Design the axle that joins a road wheel to its swinging arm on a tracked patrol robot. The arm is a 10 mm steel plate with a 16.3 mm hole, and the hull's side lies 28 mm behind the plate's inner face. With the plate's outer face as datum, the wheel's hub begins at 4 mm. Its two bearings, 15 mm in bore and 35 mm outside, fill 7 to 87 mm together with the sleeve between them, and a cap with an 8.5 mm hole clamps their inner rings at the outer end. At full bump the ground pushes up with 1,825 N, 47 mm out. The axle does not turn, runs in mud, and is needed 360 times a year.

Full bump governs the bearing seat: 1,825 N x 40 mm at its shoulder is 73 N m, which on 15 mm gives 221 MPa. C45 carries that, and turning from bar suits a stepped pin.

The wheel starts only 4 mm from the arm, so the collar is 3 mm thick. It is 28 mm across, with flats 24 mm apart for a spanner. A 20 mm neck goes on into the hub's recess and stops the inner ring at 7 mm without touching the outer one.

Behind the plate an M12 thread reaches 19 mm, which leaves 9 mm to the hull. The wheel tries to tip the collar off the plate with 1,825 N x 47 mm = 86 N m; over one of the flats, 12 mm from the middle, that takes about 7.2 kN of clamping, well within an M12 nut. The seat ends 0.5 mm short of the rings so that the cap grips them, held by an M8 screw.

The model, in FreeCAD:

```python
"""Wheel axle, along z. z is measured from the robot's middle plane: the arm plate's outer face lies at z = 228, and the wheel beyond it."""

import FreeCAD as App
import Part
from FreeCAD import Vector

RIGHT, LEFT = -1, 1
SIDES = {RIGHT: "right", LEFT: "left"}
LEAD_IN = 0.5
SLIP_FIT = 0.01
TRACK_Y = 275
WHEEL_W = 86
WHEEL_Y = TRACK_Y - WHEEL_W / 2
BEARING_6202 = (15, 35, 11, 21.4)
BEARING_SUNK = 3
SEAT_Y = WHEEL_Y + BEARING_SUNK  # where an axle's bearing seat begins
SEAT_L = WHEEL_W - 2 * BEARING_SUNK
NECK_D = 20
SMALL_COLLAR_D, FLAT_DEPTH = 28, 2  # the collar has two flats for a 24 mm spanner
STUB_PILOT, STUB_THREAD, STUB_L = 16, 12, 19  # the end that is bolted through a plate
ARM_T = 10
ARM_Y = 218
JOURNAL_END = WHEEL_Y - 1


def turning(start, outside, sharp=()):
    """Half the section of a turned piece along z. outside is rows of (diameter, up to z); corners get a lead-in, except at the heights in sharp."""
    points, z = [Vector(0, 0, start)], start
    for k, (d, end) in enumerate(outside):
        below = outside[k - 1][0] if k > 0 else 0
        above = outside[k + 1][0] if k + 1 < len(outside) else 0
        if d > below and z not in sharp:
            lead = min(LEAD_IN, (d - below) / 2)
            points += [Vector(d / 2 - lead, 0, z), Vector(d / 2, 0, z + lead)]
        else:
            points.append(Vector(d / 2, 0, z))
        if d > above and end not in sharp:
            lead = min(LEAD_IN, (d - above) / 2)
            points += [Vector(d / 2, 0, end - lead), Vector(d / 2 - lead, 0, end)]
        else:
            points.append(Vector(d / 2, 0, end))
        z = end
    points += [Vector(0, 0, z), points[0]]
    return Part.Face(Part.makePolygon(points))


STUB_RELIEF, STUB_RELIEF_D = 2.5, 9.5
TAP_HOLE = {6: 20, 8: 24, 12: 24}  # depth of the drilled holes in the ends of pins


def stub(face, wall):
    """Start, rows and sharp corner of the end that goes through a wall at z = face: M12 thread, relief and pilot."""
    back = face - wall
    return back - STUB_L, [(STUB_THREAD, back - STUB_RELIEF), (STUB_RELIEF_D, back + 0.5), (STUB_PILOT, face)], (back - STUB_RELIEF,)


WHEEL_SEAT = (BEARING_6202[0] - SLIP_FIT, SEAT_Y + SEAT_L - 0.5)
face = ARM_Y + ARM_T
wall = ARM_T
rows = [(SMALL_COLLAR_D, JOURNAL_END), (NECK_D, SEAT_Y), WHEEL_SEAT]

start, stub_rows, stub_sharp = stub(face, wall)
collar, collar_end = rows[0]
pin = turning(start, stub_rows + rows, stub_sharp).revolve(Vector(0, 0, 0), Vector(0, 0, 1), 360)
for side in SIDES:
    corner = Vector(-collar / 2, side * collar / 2 - FLAT_DEPTH, face)
    pin = pin.cut(Part.makeBox(collar, 2 * FLAT_DEPTH, collar_end - face, corner))
pin = pin.cut(Part.makeCylinder(8 / 2, 2 * TAP_HOLE[8], Vector(0, 0, rows[-1][1] - TAP_HOLE[8])))

result = pin
Part.show(result)
```
